Two angular contact bearings, 12 × 28 × 8 mm, carry a gear shaft in a robot arm, with a ring 14 mm long between their outer races. Something must hold the inner races apart on the 12 mm shaft, so that a shaft nut clamping with about 5 kN gives the pair a light, repeatable preload. The races' inner faces reach out to 17 mm in diameter; the place is greased and closed. Two such shafts in each arm make 200 a year.

Length is all that matters here: preload comes from the difference between this ring and the outer one. Both are turned with 0.1 mm to spare on each end and ground together. This one is then taken 0.01 mm shorter, so that the nut draws the inner races together by that much.

It is a plain sleeve, 14 mm long. The bore of 12.1 slides over the 12 mm shaft without steering it, and the outside of 16 stays within the face of the inner races.

With its edges chamfered by 0.3, about 60 mm² of face is left. The nut's 5 kN presses on it with 84 MPa, which free-cutting steel 11SMnPb30 bears without hardening. That steel also turns quickly and cleanly.

The model, in build123d:

```python
"""J4 inner spacer."""

import math
from collections import namedtuple
from functools import cache
from build123d import *

ADD = Mode.ADD
CUT = Mode.SUBTRACT
PITCH = {3: 0.5, 4: 0.7, 5: 0.8, 6: 1, 8: 1.25, 10: 1.5, 12: 1.75, 16: 2, 20: 2.5}
LEAD_IN = 0.5
Cut = namedtuple("Cut", "kind way level spots d depth")


def box(u0, u1, v0, v1):
    return [(u0, v0), (u1, v0), (u1, v1), (u0, v1)]


def sleeve(bore, outer, start, end):
    return box(bore / 2, outer / 2, start, end)


MIDDLE = [(0, 0)]
J4_INNER_SPACER = sleeve(12.1, 16, 0, 14)


def point(axis, level, spot):
    u, v = spot[:2]
    return Vector({"X": (level, u, v), "Y": (u, level, v), "Z": (u, v, level)}[axis[-1]])


def toward(way):
    return point(way, -1 if way[0] == "-" else 1, (0, 0))


def plane(axis, level, spot=(0, 0)):
    flat = {"X": Plane.YZ, "Y": Plane.XZ, "Z": Plane.XY}[axis[-1]]
    return Plane(point(axis, level, spot), flat.x_dir, flat.z_dir)


def facing(way, level, spot=(0, 0), turn=0):
    """The place of a round piece whose z points that way."""
    return Plane(point(way, level, spot), plane(way, 0).x_dir, toward(way)).location * Rot(0, 0, turn)


def joined(on, stops):
    """A sketch of points and three-point arcs, joined in turn by lines."""
    edges = []
    for stop, following in zip(stops, stops[1:] + stops[:1]):
        if len(stop) > 1:
            edges.append(Edge.make_three_point_arc(*stop))
        edges.append(Edge.make_line(stop[-1], following[0]))
    return on * Face(Wire(edges))


def outline(on, corners, radius=0):
    """A sketch through corners (u, v) or (u, v, radius)."""
    stops = []
    for before, corner, after in zip(corners[-1:] + corners[:-1], corners, corners[1:] + corners[:1]):
        at, r = Vector(*corner[:2]), corner[2] if len(corner) > 2 else radius
        a, b = (Vector(*before[:2]) - at).normalized(), (Vector(*after[:2]) - at).normalized()
        half = math.radians(a.get_angle(b)) / 2
        stops.append([at + a * (r / math.tan(half)), at + (a + b).normalized() * (r / math.sin(half) - r), at + b * (r / math.tan(half))] if r else [at])
    return joined(on, stops)


def circles(on, spots, d):
    with BuildSketch(on) as sketch:
        with Locations(*spots):
            Circle(d / 2)
    return sketch.sketch


def rod(axis, start, end, d, spots=MIDDLE, mode=ADD, taper=0):
    extrude(circles(plane(axis, start), spots, d), abs(end - start), dir=point(axis, end - start, (0, 0)).normalized(), taper=taper, mode=mode)


def spin(section, axis="Z", spot=(0, 0), mode=ADD):
    """Revolves a section of (radius, place along the axis) corners."""
    origin, along, across = point(axis, 0, spot), toward(axis), plane(axis, 0).x_dir
    revolve(outline(Plane(origin, across, across.cross(along)), section), Axis(origin, along), mode=mode)


def chamfered(section, gear=None):
    """A turned section (anticlockwise), with a lead-in on each outer edge that has room for one; the tips of a gear stay square."""
    corners = []
    for before, corner, after in zip(section[-1:] + section[:-1], section, section[1:] + section[:1]):
        at = Vector(*corner)
        a, b = Vector(*before) - at, Vector(*after) - at
        size = LEAD_IN if min(a.length, b.length) > 2 else 0.3
        outer = corner[0] not in (0, gear and gear.module * (gear.teeth / 2 + 1)) and b.cross(a).Z > 0 and abs(a.dot(b)) < 1e-6 and min(a.length, b.length) > 1
        corners += [tuple(at + w.normalized() * size)[:2] for w in (a, b)] if outer else [corner]
    return corners


def drilled_depth(cut):
    """The drill's diameter, and how deep its full diameter goes."""
    if cut.kind == "tap":
        return round(cut.d - PITCH[cut.d] + 0.001, 1), cut.depth + 2 * PITCH[cut.d]
    return (round(cut.d - 0.2, 1), cut.depth + 1) if cut.kind == "ream" else (cut.d, cut.depth)


@cache
def hole_form(kind, d, depth):
    """The room that a round feature takes, under z = 0, or above it for a spot."""
    with BuildPart() as form:
        if kind in ("drill", "tap", "ream"):
            core, deep = drilled_depth(Cut(kind, "+Z", 0, MIDDLE, d, depth))
            spin([(0, 0), (0, -deep - 0.3 * core), (core / 2, -deep)] + [(core / 2, -depth), (d / 2, -depth)] * (kind != "drill") + [(d / 2, 0)])
        elif kind == "seat":
            spin([(0, 0), (0, -depth), (d / 2, -depth), (d / 2, -LEAD_IN), (d / 2 + LEAD_IN, 0)])
        elif kind == "chamfer":
            spin([(0, 0), (0, -depth), (d / 2 + LEAD_IN - depth, -depth), (d / 2 + LEAD_IN, 0)])
        elif kind == "boss":
            spin([(d / 2 - LEAD_IN, 0), (d / 2, -LEAD_IN), (d / 2, -depth), (d / 2 + 12, -depth), (d / 2 + 12, 0)])
        elif kind == "groove":
            spin(sleeve(*d, -depth, 0))
        else:
            rod("Z", 0, depth if kind == "spot" else -depth, d)
    return form.solid()


def machine(cuts, frame=Location()):
    """Takes machined faces, seats and holes off the part being built. A face or spot clears what stands above its level."""
    rooms = []
    for cut in cuts:
        on, out = plane(cut.way, cut.level), toward(cut.way)
        if cut.kind == "face":
            rooms.append(Solid.extrude(outline(on, cut.spots), out * (cut.depth + 0.5)))
        elif cut.kind in ("pocket", "notch", "slot"):
            rooms.append(Solid.extrude((outline if cut.kind == "pocket" else slot)(on, cut.spots, cut.d), out * -cut.depth))
        else:
            rooms += [facing(cut.way, cut.level, spot) * hole_form(cut.kind, cut.d, cut.depth) for spot in cut.spots]
    if rooms:
        add([frame * room for room in rooms], mode=CUT)


def slot(on, spots, width):
    """A straight slot between two spots, or a curved one through three."""
    with BuildSketch(on) as sketch:
        if len(spots) == 2:
            SlotCenterPoint((Vector(*spots[0]) + Vector(*spots[1])) / 2, spots[1], width)
        else:
            SlotArc(Edge.make_three_point_arc(*spots), width)
    return sketch.sketch.face()


section = J4_INNER_SPACER
cuts = ()

with BuildPart() as piece:
    spin(chamfered(section))
    machine(cuts)

result = piece.part
```
